Upright side frame of a small four-rotor camera craft. Datum: its underside, midway along; y to the tail, z up.

- Inner face 10 mm from the craft's centre plane, against a 20 mm wide camera; blade tips pass 17.75 mm from that plane.
- A metal plate rests at z 6, with 3 mm holes at y ±6.5. M2 screws rise into it at y ±12.75.
- A video unit, 32.5 long and 14.5 high, passes through sideways, top at z 43, M2 threads at y ±12.75. It must come out with the cross frames in place.
- Cross frames, 5.5 thick, lie over it at y ±12.75, from z 45.5 to 50.
- Guard rails, 6 high, pass inside both ends from z 9 and z 24, outer faces at y ±65.8, screwed from outside.
- Camera pivot y -57, z 34; clamp screw 5 mm behind it, 22 degrees up when the camera is level; tilt 0 to 35 degrees.
- M2 screws at y 49: the upper one passes through the top bar into an antenna holder under it; the lower one, self-tapping, bites into this frame and holds the belly plate beneath.
- Two cable ties, 2.5 wide and 1 thick, pass through the lower bar at y -33 and -50, from z 3.2 to 4.2.
- 50 N down at y -12.75.
- 50 a year.

Everything passes through this frame, so I make it a loop, 142 long and 50 high. At 5.5 mm thick it leaves 2.25 mm to the blades. Fifty a year won't pay for a mould, and the loop is loaded in every direction, so it is PA12 printed in nylon powder, flat on its inner face.

The video unit's window is 32.8 wide and 15.5 high. The spare millimetre lets the unit drop and tilt out under the cross frames. Hangers 5.6 mm wide and a 1.8 mm shelf close the window and help the top bar, which keeps only 2.5 mm under each cross frame. That is the weakest place and the first to test.

Two 2.7 mm pegs rise into the plate's holes. Notches 0.8 deep take the rails and leave 5.2 mm of end post behind them. At the nose the frame thins to a 3 mm cheek, flush inside, with a pivot hole and an arc slot, both 2.3 wide. A crease across its inner face, just below the top bar, leaves 2 mm there.

The part in build123d (millimetres):

```python
"""Left rib. Lying on its inner face, the tail toward +x and the top toward +y: the brief's y and z are x and y here. z = 0 is midway through its thickness."""

from build123d import *

PILOT = 1.6
CLEAR = 2.3
PLAY = 0.15
LEAD_IN = 0.5
STACK = 25.5  # the standard square hole pattern of control board and video unit
RIB_AT, RIB_T, RIB_H, RIB_END, BAND = STACK / 2, 5.5, 50, 71, 6
RIB_BAY = RIB_END - BAND
BEVEL, RIB_ROUND, BLEND_W, BLEND_DEEP = 1.3, 2, 2.4, 1
WINDOW_TOP, LAP_Z = 43, 45.5  # at a crossing the cross rib keeps 4.5, and the long rib, which its hangers and shelf help, 2.5
PEG_D, PEG_H, PEG_Y = 2.7, 2, 6.5  # two pegs locate the rib in the metal plate
HEEL = [(RIB_END - 6.5, 0), (RIB_END, 6.5)]
NOSE_OUTER = [*HEEL, (RIB_END, 36.3), (60, 47.3), (52.5, 47.3), (46.5, RIB_H)]
TAIL_OUTER = [*HEEL, (RIB_END, 35), (58, RIB_H)]
POST, SHELF_Z, STEP_H = 22, 25.7, 8
SILL = [(34.5, BAND), (37, STEP_H), (RIB_BAY, STEP_H)]
NOSE_INNER = [*SILL, (RIB_BAY, 31), (55.5, 40.5), (40, 40.5), (34, WINDOW_TOP), (POST, WINDOW_TOP), (POST, SHELF_Z)]
TAIL_INNER = [*SILL, (RIB_BAY, 32), (55, WINDOW_TOP), (POST, WINDOW_TOP), (POST, SHELF_Z)]
CHEEK, CHEEK_T = [(-43.5, 43), (-43.5, 35.5), (-47.5, 30.5), (-66.5, 30.5), (-66.5, 32), (-55.5, 43)], 3
CHEEK_STEP = (-51, 38.5, 16)  # the crease where the cheek leaves the rib: its middle and length
TAIL_SCREW_Y = 49
RAIL_H = 6
RAIL_Z = (9, 24)
BRIDGE_OUT = 65.8
VTX_L = 32.5
VTX_H = 14.5
VTX_Z, VTX_ROOM = WINDOW_TOP - VTX_H, 1  # unscrewed, it drops so far and tilts out sideways under the cross ribs
PIVOT = (-57, 34)
TILT_MAX = 35
GUIDE_R = 5
GUIDE_ANGLE = 22
XT_T = 5.2
XT_Y = 50
XT_PLAY = 0.1
SEAT_Y = (XT_Y - XT_T / 2 - 2, XT_Y + XT_T / 2 + XT_PLAY)
EAR_SCREW_Y = sum(SEAT_Y) / 2
TIE_W = 2.5
TIE_T = 1
NOSE_TIES = (-33, -50)
NOSE_TIE_Z = 3.2
UP = (Align.CENTER, Align.CENTER, Align.MIN)


def both_sides(right, left=None):
    """A closed outline from its two halves, each listed from the bottom up."""
    return [*right, *[(-u, z) for u, z in reversed(left or right)]]


def blends(places, length, turn=0, faces=(-1, 1)):
    """V-grooves with round ends in a rib's faces: the bevel, where it turns into a notch."""
    with BuildPart() as grooves:
        for face in faces:
            with BuildSketch(Plane.XY.offset(face * RIB_T / 2)):
                with Locations(*places):
                    SlotOverall(length, BLEND_W, rotation=turn)
            extrude(amount=-face * BLEND_DEEP, taper=45)
    return grooves.part


def notch(width, depth):
    """Its mouth, with a lead-in, lies on y = 0 and its floor on y = depth."""
    half = width / 2 + PLAY
    with BuildSketch() as outline:
        Polygon(*both_sides([(half + LEAD_IN, -1), (half + LEAD_IN, 0), (half, LEAD_IN), (half, depth)]), align=None)
    return outline.sketch


def rib_blank(outer, inner):
    """A bevelled loop lying flat, with the notches and screw holes of the guard rails in both ends."""
    rail_notch = notch(RAIL_H, BRIDGE_OUT - RIB_BAY)
    rail_blends = blends([(side * BRIDGE_OUT, z + RAIL_H + PLAY) for side in (-1, 1) for z in RAIL_Z], 5)
    with BuildPart() as rib:
        with BuildSketch() as loop:
            Polygon(*outer, align=None)
            Polygon(*inner, align=None, mode=Mode.SUBTRACT)
            fillet(loop.vertices(), RIB_ROUND)
        extrude(amount=RIB_T / 2, both=True)
        chamfer(rib.faces().filter_by(Axis.Z).edges(), BEVEL)
        with BuildSketch():
            with Locations(*[Location((side * RIB_BAY, z + RAIL_H / 2), -side * 90) for side in (-1, 1) for z in RAIL_Z]):
                add(rail_notch)
        extrude(amount=RIB_T, both=True, mode=Mode.SUBTRACT)
        add(rail_blends, mode=Mode.SUBTRACT)
        with Locations(*[(side * RIB_END, z + RAIL_H / 2) for side in (-1, 1) for z in RAIL_Z]):
            Cylinder(CLEAR / 2, 2 * BAND, rotation=(0, 90, 0), mode=Mode.SUBTRACT)
    return rib.part


lap = notch(RIB_T, RIB_H - LAP_Z)
crease = blends([CHEEK_STEP[:2]], CHEEK_STEP[2], faces=[-1])
with BuildPart() as cheek:  # the camera's
    with BuildSketch(Plane.XY.offset(-RIB_T / 2)):
        Polygon(*CHEEK, align=None)
    extrude(amount=CHEEK_T)
    chamfer(cheek.edges().group_by(Axis.Z)[0].sort_by(Axis.X)[-2:], 0.8)
with BuildPart() as peg:
    Cylinder(PEG_D / 2, PEG_H, align=UP)
    chamfer(peg.edges().group_by(Axis.Z)[-1], LEAD_IN)
with BuildPart() as rib:
    add(rib_blank(both_sides(TAIL_OUTER, NOSE_OUTER), both_sides(TAIL_INNER, NOSE_INNER)))
    add(cheek.part)
    add(crease, mode=Mode.SUBTRACT)
    with Locations((-PEG_Y, BAND), (PEG_Y, BAND)):
        add(peg.part, rotation=(-90, 0, 0))
    with BuildSketch():
        with Locations(PIVOT):
            Circle(CLEAR / 2)
        with BuildLine() as arc:
            CenterArc(PIVOT, GUIDE_R, GUIDE_ANGLE - 1, 2 - TILT_MAX)
        SlotArc(arc.wire(), CLEAR)
        with Locations((0, VTX_Z + (VTX_H - VTX_ROOM) / 2)):
            Rectangle(VTX_L + 2 * PLAY, VTX_H + VTX_ROOM)
        with Locations((-RIB_AT, RIB_H), (RIB_AT, RIB_H)):
            add(lap, rotation=180)
        with Locations(*[(y, NOSE_TIE_Z + TIE_T / 2) for y in NOSE_TIES]):
            Rectangle(TIE_W + 1, TIE_T + 0.6)
    extrude(amount=RIB_T, both=True, mode=Mode.SUBTRACT)
    with Locations(*[(y, z) for y in (-RIB_AT, RIB_AT) for z in (0, RIB_H)], (TAIL_SCREW_Y, RIB_H)):
        Cylinder(CLEAR / 2, 3 * BAND, rotation=(90, 0, 0), mode=Mode.SUBTRACT)
    with Locations((EAR_SCREW_Y, 0)):  # for the belly plate's ear
        Cylinder(PILOT / 2, 2 * (STEP_H - 1), rotation=(90, 0, 0), mode=Mode.SUBTRACT)

result = rib.part
```
